- Carries the cam that sets how deep a tablet press fills its dies. It must move that cam 15 mm up and down without turning.
- Heights count from the underside of the cam plate.
- Above: the cam's flat underside, at 26 to 41, with a 16 mm bore 16 deep. A 5 mm cross pin goes through the cam 7 above that face, parallel to the set screw named below.
- Round it: a 30 mm guide bore from 0 down to -103.8, greased.
- Below: a driving screw M16x1.5, threaded from -100 to -60.
- From the side: the tip of an M8 set screw at -35, ending 10.5 from the axis.
- A sensor at -94 must see the part's lower end pass within the travel.
- The drive can push with 10 kN if something jams.
- 40 a year.

This is a plain round job: C45, turned, tapped and ground to 29.95 mm, for 0.05 mm of play in the guide.

From shoulder to lower end it measures 122 mm. The end then travels between -96 and -81, past the sensor at -94. The M16x1.5 thread is 40 mm deep. At the top of the travel 21 mm of it is still engaged, 1.3 times the diameter.

A slot 8.05 mm wide and 23.05 mm long takes the set screw's tip. It stops the ram from turning and ends its travel at 15 mm. It is 5 mm deep, which leaves 0.5 mm under the tip.

The 16.03 mm spigot is a press fit in the cam, and the cross pin secures it. At 10 kN the ring round the thread sees 10,000/503 = 20 MPa, so ordinary carbon steel is enough.

The model, in OpenSCAD:

```openscad
// Dosing ram. Its shoulder under the dosing cam is z = 0.

$fn = 96;

FILL = 14;
FILL_RANGE = [5, 20];
CAM_Z = 1010;
CAM_PLATE_H = 25;
CAM_PLATE_Z = CAM_Z - CAM_PLATE_H;
DOSING_RAM_D = 30;
DOSING_GUIDE_Z = -35;
DOSING_Z = CAM_Z + 1 + FILL_RANGE[1] - FILL;
DOSING_SCREW = [16, 1.5];
DOSING_RAM_L = 122;
DOSING_THREAD = 40;
DOSING_SPIGOT = 16;
DOSING_SPIGOT_GRIP = 0.03;
DOSING_PIN_Z = 7;
RUN = 0.05;
TIGHT = 0.02;
LEAD = 1;
eps = 0.01;

slot = CAM_PLATE_Z + DOSING_GUIDE_Z - DOSING_Z + (FILL_RANGE[0] + FILL_RANGE[1]) / 2 - FILL;

// A stepped round with a lead-in at both ends.
module shaft() {
    ram_r = (DOSING_RAM_D - RUN) / 2;
    neck_r = (DOSING_SPIGOT - 1) / 2;
    spigot_r = (DOSING_SPIGOT + DOSING_SPIGOT_GRIP) / 2;
    rotate_extrude()
        polygon([
            [0, -DOSING_RAM_L],
            [ram_r - LEAD, -DOSING_RAM_L],
            [ram_r, -DOSING_RAM_L + LEAD],
            [ram_r, 0],
            [neck_r, 0],
            [neck_r, 2],
            [spigot_r, 2],
            [spigot_r, 15 - LEAD],
            [spigot_r - LEAD, 15],
            [0, 15]
        ]);
}

// A hole up from the foot of the ram.
module foot_hole(d, depth) {
    translate([0, 0, -DOSING_RAM_L - eps])
        cylinder(d = d, h = depth + eps);
}

// An upright slot along x, centred on z = 0.
module slot_x(length, width, start, end) {
    translate([start, 0, 0])
        rotate([90, 0, 90])
            linear_extrude(end - start)
                hull()
                    for (side = [-1, 1])
                        translate([0, side * (length - width) / 2])
                            circle(d = width);
}

difference() {
    shaft();
    foot_hole(DOSING_SCREW[0], DOSING_THREAD);
    foot_hole(DOSING_SCREW[0] - DOSING_SCREW[1], DOSING_THREAD + 5);
    translate([0, 0, DOSING_PIN_Z])
        rotate([0, 90, 0])
            cylinder(d = 5 - TIGHT, h = 2 * DOSING_SPIGOT, center = true);
    translate([0, 0, slot])
        slot_x(FILL_RANGE[1] - FILL_RANGE[0] + 8.05, 8.05, DOSING_RAM_D / 2 - 5, DOSING_RAM_D);
}
```
